This part links a squeegee beam to the upright pin about which it swings behind a cleaning robot. Datum: the pin's axis and the beam's flat top.

- A hub of 26 mm diameter on the pin must be held square to the part.
- The beam hangs below on two M10 knobs, 132 mm to each side and 218 mm behind the pin. It comes off without tools, with its hose still on.
- The hose's flange, 52 mm in diameter, stands on the beam 233 mm behind the pin.
- The swing must end at 25 degrees each way, against two fixed rubber sleeves of 30 mm diameter, 89.7 mm to each side of the pin and 24.4 mm behind it.
- Worst load: 800 N rearward at the blade's edge, 62 mm below the beam's top.
- Wet, with detergent. 300 a year.

All the interfaces lie on one plane, so a flat S235 plate serves. It is laser-cut and needs no bend; the hub is welded into a 26.3 mm hole, and both are coated together.

The neck's straight sides stand 56 mm from the middle. With that width each sleeve meets the neck flat, 60 mm behind the pin, at exactly 25 degrees.

The snag sets the thickness. 800 N acts 64.5 mm below the plate's middle, which makes 52 N m. Beside the hub's hole 86 mm of width remain, and at 5 mm that gives 144 MPa, against a yield of 235.

Behind the neck the plate widens to 336 mm to reach the knobs. A notch 58 mm wide, open to the rear, clears the hose's flange, so the beam can be taken away with its hose on.

CAD program (build123d, mm):

```python
"""Carrier. The origin lies on the floor, 55 mm ahead of the pin's axis and 62 mm below the beam's top; +y is forward, +z up."""

from math import atan2, cos, tan
from build123d import *

PLATE_T = 5
SWING_Y = -55
NECK_HALF = 56
BEAM_Z = (28, 62)
PORT_Y = -288
KNOB_AT = (132, -273)


def mirrored(corners):
    """The right half of an outline, from the rear forward, completed by its left half."""
    return [*corners, *[(-c[0], *c[1:]) for c in reversed(corners) if c[0]]]


def trace(corners, inset=0.0, closed=True):
    """Lines and arcs through corners (u, v) or (u, v, radius), moved to their left by inset."""
    points = [Vector(c[0], c[1]) for c in corners]
    count, spots = len(points), []
    for k, point in enumerate(points):
        before = (point - points[k - 1] if k or closed else points[1] - point).normalized()
        after = (points[(k + 1) % count] - point if k < count - 1 or closed else before).normalized()
        turn = atan2(before.cross(after).Z, before.dot(after))
        left = Vector(-before.Y - after.Y, before.X + after.X).normalized()
        point = point + left * (inset / cos(turn / 2))
        radius = corners[k][2] if len(corners[k]) > 2 else 0
        radius = max(radius - inset * (1 if turn > 0 else -1), 0) if radius and abs(turn) > 1e-6 else 0
        reach, sag = radius * tan(abs(turn) / 2), radius * (1 / cos(turn / 2) - 1) * (1 if turn > 0 else -1)
        spots.append((point - before * reach, point + left * sag, point + after * reach))
    edges = []
    for k, (start, middle, end) in enumerate(spots):
        if (end - start).length > 1e-6:
            edges.append(Edge.make_three_point_arc(start, middle, end))
        if (k < count - 1 or closed) and (spots[(k + 1) % count][0] - end).length > 1e-6:
            edges.append(Edge.make_line(end, spots[(k + 1) % count][0]))
    return edges


def contour(corners, inset=0.0):
    """A face with rounded corners, set in all round by inset."""
    area = sum(a[0] * b[1] - a[1] * b[0] for a, b in zip(corners, [*corners[1:], corners[0]]))
    return Face(Wire(trace(corners if area > 0 else corners[::-1], inset)))


def pairs(points):
    return [(side * p[0], *p[1:]) for p in points for side in (1, -1)]


def holes(places, diameter, deep=400):
    if places:
        with Locations(*places):
            Hole(diameter / 2, deep)


def slab(plane, corners, thick):
    extrude(plane * contour(corners), thick, plane.z_dir)


outline = mirrored([(0, PORT_Y + 32), (29, PORT_Y + 32, 20), (29, -308, 4), (100, -301, 200), (168, -282, 14), (168, -235, 20), (NECK_HALF, -165, 60), (NECK_HALF, SWING_Y + NECK_HALF, 50)][1:])
with BuildPart() as carrier:
    slab(Plane.XY.offset(BEAM_Z[1]), outline, PLATE_T)
    holes([(0, SWING_Y, BEAM_Z[1])], 26.3)
    holes([(x, y, BEAM_Z[1]) for x, y in pairs([KNOB_AT])], 11)

result = carrier.part
```
